- Function: end wall of a traction battery's steel tray. Two per truck, 600 a year.
- Tray outside, to DIN 43531: 1,223 long, 283 wide, 784 high. The rest of it is a 5 mm sheet trough, welded to this wall.
- Datum: lower edge, middle of the 283 width.
- Hoist: two lifting rings per end, with 33.8 mm necks, centres 60 each side of the middle and 753 up. The whole battery weighs 740 kg.
- Level lamp: M16 thread, on the middle, 658 up.
- In the truck, a stop block is screwed to the support 1 mm ahead of the battery. It is 36 long and 25 high, and its outer end lies 9 mm inside the tray's end face. The battery must not slide sideways; allow 0.25 g.
- Acid mist and splashes; painted.

The truck's stop already holds the battery from sliding forward. If the end wall reaches past it, the same block holds it sideways too. So the lower front corner grows a toe, 15 mm long and 50 high, which passes outside the block with 1 mm of play.

At 0.25 g the battery pushes with 740 x 9.81 x 0.25 = 1.8 kN. At most 15 mm from the toe's root, on a section 50 x 8, that gives about 51 MPa.

The wall is laser-cut from 8 mm S235. This also gives the M16 lamp four turns of thread. Above each 34 mm ring hole 14 mm of plate remains. A quarter of the battery, 1.8 kN, shears two such strips with about 8 MPa, so a jerk of the hoist does no harm. Edges are broken by 0.3 mm.

The part in build123d (millimetres):

```python
"""Battery end."""

from functools import cache
from build123d import *

EDGE_BREAK = 0.3  # on cut edges that a hand or a hose meets; flat blanks, sawn ends and notches are dressed by hand at the bench
BATTERY_L = 283
BATTERY_H = 784
BATTERY_END = 8
TOE_L = 15
TOE_H = 50
EYE_PITCH = 120
EYE_Z = 753
EYE_D = 28
LEVEL_Z = 658
LEVEL_THREAD = 16
SIDES = (-1, 1)  # rear, front
CUT = Mode.SUBTRACT


def outline(*corners):
    """A polygon; a corner (x, y, r) is rounded with r."""
    with BuildSketch() as shape:
        Polygon(*[c[:2] for c in corners], align=None)
        for c in corners:
            if len(c) > 2:
                fillet(shape.vertices().sort_by_distance((c[0], c[1], 0))[0], c[2])
    return shape.sketch


def holes(d, *centres):
    with Locations(*centres):
        Circle(d / 2, mode=CUT)


def edges_broken(blank, t, spared=None):
    """A piece of sheet t thick, chamfered on both faces along its outline and its openings, but for round holes and curves of the spared kind."""
    with BuildPart() as piece:
        add(blank)
        normals = {}
        for face in piece.faces():
            for edge in face.edges():
                normals.setdefault(edge, []).append(face.normal_at(edge @ 0.5))
        square = [edge for edge, ways in normals.items() if ways[0].dot(ways[-1]) < 0.5 and edge.geom_type != spared]
        chamfer([edge for edge in square if not edge.is_closed and abs(edge.length - t) > 0.05], EDGE_BREAK)
    return piece.part


def battery_end_blank():
    half = BATTERY_L / 2
    with BuildPart() as end:
        with BuildSketch():
            add(outline((-half, 0, 3), (half + TOE_L, 0, 3), (half + TOE_L, TOE_H - 15, 8), (half, TOE_H, 8), (half, BATTERY_H, 3), (-half, BATTERY_H, 3)))
            holes(EYE_D + 6, *[(s * EYE_PITCH / 2, EYE_Z) for s in SIDES])
            holes(LEVEL_THREAD, (0, LEVEL_Z))
        extrude(amount=BATTERY_END)
    return end.part


@cache
def make_battery_end():
    """Its toe lies outside the battery stop, which so holds the battery sideways too."""
    return edges_broken(battery_end_blank(), BATTERY_END)


result = make_battery_end()
```
